Purpose: hold a pair of spring-opened snips shut, and let go at a push of the thumb. Datum is the latch's own pivot, a 6 mm screw shoulder on one handle; x points toward the hand.

With the tool shut, a round post on the other handle stands at (0, -25). It is 7 mm in diameter under a 10 mm head. The spring pulls it away from the pivot with 32 N. Squeezing the handles 2° brings it 1.05 mm nearer, and that must free the latch. At the handles' stop it is 1.6 mm nearer and must still be loose, because the latch may not carry the squeeze.

Between the handle's face and the pivot screw's head there is 2.4 mm, of which a friction washer needs 0.8 mm. The post's head starts 2.7 mm above that face. Parked, the latch swings at least 60° clear. Yearly need: 60,000, for tools used outdoors.

With only 32 N to hold, a flat pressing is enough: 1.6 mm S355, blanked, formed, pierced, tumbled and zinc plated. That thickness fills the room left beside the washer and passes 0.3 mm under the post's head.

The hook's slot is 9.2 mm long for the 7 mm post. Latched, the post rests near the far end, behind a lip that reaches 0.5 mm round it. The pull runs through the latch's pivot, so it doesn't swing the hook off. At the handles' stop about 0.5 mm of slot is still free, so the squeeze never reaches the latch.

The pivot hole is 6.2 mm in a rounded end of 6.7 mm radius. On the hand's side the edge is bent up 60° as a thumb tab, with a 2 mm inside radius. The plate also has a raised boss 1.6 mm high, with blended edges, and a 2.8 mm hole.

The part in FreeCAD (millimetres):

```python
"""Latch."""

import math
import FreeCAD as App
import Part
from FreeCAD import Vector

SCREW_HOLE = 6.2
LATCH_T = 1.6
LATCH_R = 6.7
HOOK = [(-4.6, -19.4, 2), (3.95, -19.4, 3.5), (3.95, -28.6, 3.6), (-1, -28.6, 3.6), (-4, -26.9, 0.7)]  # its lip reaches 0.5 round the collar
LATCH = [(-LATCH_R, 0, 0), (-LATCH_R, -3, 10), (-4.6, -9, 15), *HOOK, (1.7, -37.3, 2), (8.5, -25.8, 2), (8.5, -24, 0.8),
         (14, -23, 0), (14, -8.3, 0), (LATCH_R, -8.3, 1.2), (LATCH_R, 0, 0)]
TAB_X, TAB_R, TAB_ANGLE, TAB_L = 6.2, 2, 60, 4.2
DOME_AT, DOME_L, DOME_R, DOME_H = (0.8, -11.7), 2.4, 4.6, 1.6
LATCH_HOLE_AT, LATCH_HOLE_D = (-1.2, -14.8), 2.8


def outline(corners):
    """The edges of a line on a plane with corners (x, y, radius); its ends are sharp."""
    edges = []
    last = Vector(*corners[0][:2], 0)
    for before, (x, y, radius), after in zip(corners, corners[1:], corners[2:]):
        corner = Vector(x, y, 0)
        if not radius:
            edges.append(Part.LineSegment(last, corner).toShape())
            last = corner
            continue
        a = (Vector(*before[:2], 0) - corner).normalize()
        b = (Vector(*after[:2], 0) - corner).normalize()
        half = a.getAngle(b) / 2
        start = corner + a * (radius / math.tan(half))
        middle = corner + (a + b).normalize() * (radius / math.sin(half) - radius)
        end = corner + b * (radius / math.tan(half))
        edges.append(Part.LineSegment(last, start).toShape())
        edges.append(Part.Arc(start, middle, end).toShape())
        last = end
    edges.append(Part.LineSegment(last, Vector(*corners[-1][:2], 0)).toShape())
    return edges


def latch_form(level):
    """All that lies under the latch's face at a level: 0 is its underside."""
    r, turn = TAB_R + LATCH_T - level, math.radians(TAB_ANGLE)
    corner = TAB_X + r * math.tan(turn / 2)
    # flat, and the thumb tab
    side = outline([(-20, level, 0), (corner, level, r), (corner + 14 / math.tan(turn), level + 14, 0), (26, level + 14, 0),
                    (26, -8, 0), (-20, -8, 0), (-20, level, 0)])
    profile = Part.Face(Part.Wire(side))
    profile.rotate(Vector(0, 0, 0), Vector(1, 0, 0), 90)
    profile.translate(Vector(0, -48, 0))
    form = profile.extrude(Vector(0, 96, 0))
    # raised boss
    dome_r, end = DOME_R - LATCH_T + level, DOME_L / 2
    diagonal = dome_r * math.sqrt(0.5)
    bottom, top = Vector(0, -end - dome_r, 0), Vector(0, end + dome_r, 0)
    low, high = Vector(dome_r, -end, 0), Vector(dome_r, end, 0)
    half_section = Part.Face(Part.Wire([
        Part.Arc(bottom, Vector(diagonal, -end - diagonal, 0), low).toShape(),
        Part.LineSegment(low, high).toShape(),
        Part.Arc(high, Vector(diagonal, end + diagonal, 0), top).toShape(),
        Part.LineSegment(top, bottom).toShape(),
    ]))
    dome = half_section.revolve(Vector(0, 0, 0), Vector(0, 1, 0), 360)
    dome.translate(Vector(*DOME_AT, LATCH_T + DOME_H - DOME_R))
    form = form.fuse(dome)
    foot = Vector(*DOME_AT, level)
    edges = [e for e in form.Edges
             if abs(e.CenterOfMass.z - level) < 1e-4 and (e.CenterOfMass - foot).Length < 6]
    return form.makeFillet(1 + LATCH_T - level, edges)


round_end = Part.Arc(Vector(LATCH_R, 0, 0), Vector(0, LATCH_R, 0), Vector(-LATCH_R, 0, 0)).toShape()
blank_face = Part.Face(Part.Wire(outline(LATCH) + [round_end]))
blank_face.translate(Vector(0, 0, -20))
blank = blank_face.extrude(Vector(0, 0, 40))
blank = blank.cut(Part.makeCylinder(SCREW_HOLE / 2, 40, Vector(0, 0, -20)))
blank = blank.cut(Part.makeCylinder(LATCH_HOLE_D / 2, 40, Vector(*LATCH_HOLE_AT, -20)))

# all that lies past the end of the thumb tab
tab_end = Part.makeBox(20, 100, 100, Vector(TAB_L, -50, -50))
tab_end.rotate(Vector(0, 0, 0), Vector(0, 1, 0), -TAB_ANGLE)
tab_end.translate(Vector(TAB_X, 0, TAB_R + LATCH_T))

latch = latch_form(LATCH_T).cut(latch_form(0)).common(blank).cut(tab_end)

result = latch
Part.show(result)
```
